On a crystal sensor head for vacuum coating, the cable plugs in above a removable cover. Design the support that carries the jack. Datum: the support's axis and the top of the bridge it stands on.

- Bridge: 304L, a 12 mm wide arm with an 8.1 mm hole, 4.8 mm deep. Below that a 5 mm passage continues.
- Jack: its 8 mm flange sits at z = 29. Below the flange are a knurled 5 mm shank, 5.5 mm long, and a solder pin that reaches 2 mm further.
- One insulated wire runs from the pin down through the bridge.
- The support carries the return current from bridge to jack shell, and resists the torque of the plug's nut.
- The cover has a 12 mm hole that drops over jack and support. Guide it on, and leave at most 0.3 mm a side for vapour.
- Vacuum to 1e-8 mbar without trapped gas; bake at 130 °C.
- 300 a year.

The support is at once a conduit, a conductor and a guide, which one turned piece of 304L can be. Brazed into the bridge, it conducts without a contact that could loosen, and the plug's nut cannot turn it.

An 8 mm foot, 4.5 mm long, sits in the bridge's hole with a 0.05 mm braze gap. Above it the body widens to 11.5 mm; this shoulder rests on the arm and sets height and squareness. The same diameter leaves 0.25 mm a side in the cover's hole. Over the top 3 mm the body tapers to 8 mm, the size of the jack's flange, so the cover finds its way from up to 2 mm off centre.

The foot ends 0.3 mm short of the hole's floor. With 0.1 mm of tolerance on each, a foot exactly as long as the hole is deep can land first and hold the shoulder up to 0.2 mm off the arm. This one keeps at least 0.1 mm clear, and the gap under it is open to the passage.

The jack's seat is 5 mm wide and 7 mm deep. The shank ends 1.5 mm short of its bottom, so the flange seats first. A 4.8 mm bore continues to the foot, where a countersink to 6 mm keeps the wire off a sharp edge. Being open below, the bore traps no gas.

CAD program (CadQuery, mm):

```python
"""Signal post."""

import cadquery as cq

EDGE = 0.3  # edge break
POST_D, POST_L, POST_TIP_D, POST_TAPER_L, POST_FOOT_D, POST_FOOT_L = 11.5, 29, 8, 3, 8, 4.5  # the foot ends 0.3 above the hole's floor
POST_BORE, POST_MOUTH_D = 4.8, 6
JACK_D = 5
JACK_SEAT_L = 7

post = (
    cq.Workplane("XZ")
    .polyline([
        (0, -POST_FOOT_L),
        (POST_FOOT_D / 2 - EDGE, -POST_FOOT_L),
        (POST_FOOT_D / 2, -POST_FOOT_L + EDGE),
        (POST_FOOT_D / 2, 0),
        (POST_D / 2, 0),
        (POST_D / 2, POST_L - POST_TAPER_L),
        (POST_TIP_D / 2, POST_L),
        (0, POST_L),
    ])
    .close()
    .revolve(360, (0, 0), (0, 1))
    .faces("<Z").workplane()
    .cskHole(POST_BORE, POST_MOUTH_D, 90)
    .faces(">Z").workplane()
    .hole(JACK_D, JACK_SEAT_L)
)

result = post
```
